An RF generator may only run while its output plug is screwed on. This moving part passes the plug's position to a safety switch beside the socket. Distances are outward from the rear panel, places from the socket's axis.

- Plug: a 32 mm hexagon nut on the socket's M29 thread. Screwed home, its flat end lies 10.1 to 12.1 mm out, with its corners at any angle.
- Switch: a 4 mm plunger 25 mm above the axis, its tip 12.5 mm out when free. It closes after 1 mm and has 5 mm of travel.
- Guides: four smooth posts, 4.2 mm across, 20.5 mm to each side and 13 mm up and down.
- Return: springs of 6.3 mm outside diameter on the two lower posts push outward.
- Outer stop: a fixed face 14.5 mm out. At rest this part touches both stop and plunger.
- Screw heads on the socket's flange reach 7 mm out.
- Fitters work in a hurry, indoors. We need 800 a year.

Whatever the nut's angle, its end face is a full ring round the socket. A flat plate with a round bore can feel that ring everywhere, so I laser-cut one from 5052 sheet and tumble off the burrs.

The plate is 2 mm thick, which just fills the space between plunger and stop. A nut screwed home moves it 14.5 - 12.1 = 2.4 mm at least and 4.4 mm at most. The switch needs 1 mm, so it opens again while the nut is still on its thread.

The bore is 29.8 mm. It clears the M29 thread by 0.4 mm, and the nut still overlaps it by 1.1 mm at its flats. The guide holes are 4.8 mm, with 0.3 mm of play, so the plate runs on the smooth posts before it can touch the thread.

The outline is 50 x 48 mm, set 5 mm above the axis. It covers the plunger at the top and both springs at the bottom.

CAD program (FreeCAD, mm):

```python
"""Interlock plate. The whole end face of the RF plug's nut pushes it on to the switch.

The origin is on the socket's axis, with Y up and Z outward. Z = 0 is the plate's inner face, at rest 12.5 mm out from the rear panel.
"""

import FreeCAD as App
import Part
from FreeCAD import Vector

FEELER = (50, 48, 2)
FEELER_BORE = 29.8
FEELER_GUIDE = 4.8
GUARD_RISE = 5
GUARD_R = 3
GUARD_POSTS = [(x, v) for v in (-13, 13) for x in (-20.5, 20.5)]
size = FEELER
bore = FEELER_BORE
post_hole = FEELER_GUIDE

plate = Part.makeBox(*size, Vector(-size[0] / 2, GUARD_RISE - size[1] / 2, 0))
corners = [e for e in plate.Edges if e.BoundBox.ZLength > size[2] / 2]
plate = plate.makeFillet(GUARD_R, corners)

holes = [Part.makeCylinder(bore / 2, size[2] + 2, Vector(0, 0, -1))]
for x, y in GUARD_POSTS:
    holes.append(Part.makeCylinder(post_hole / 2, size[2] + 2, Vector(x, y, -1)))

result = plate.cut(holes)
Part.show(result)
```
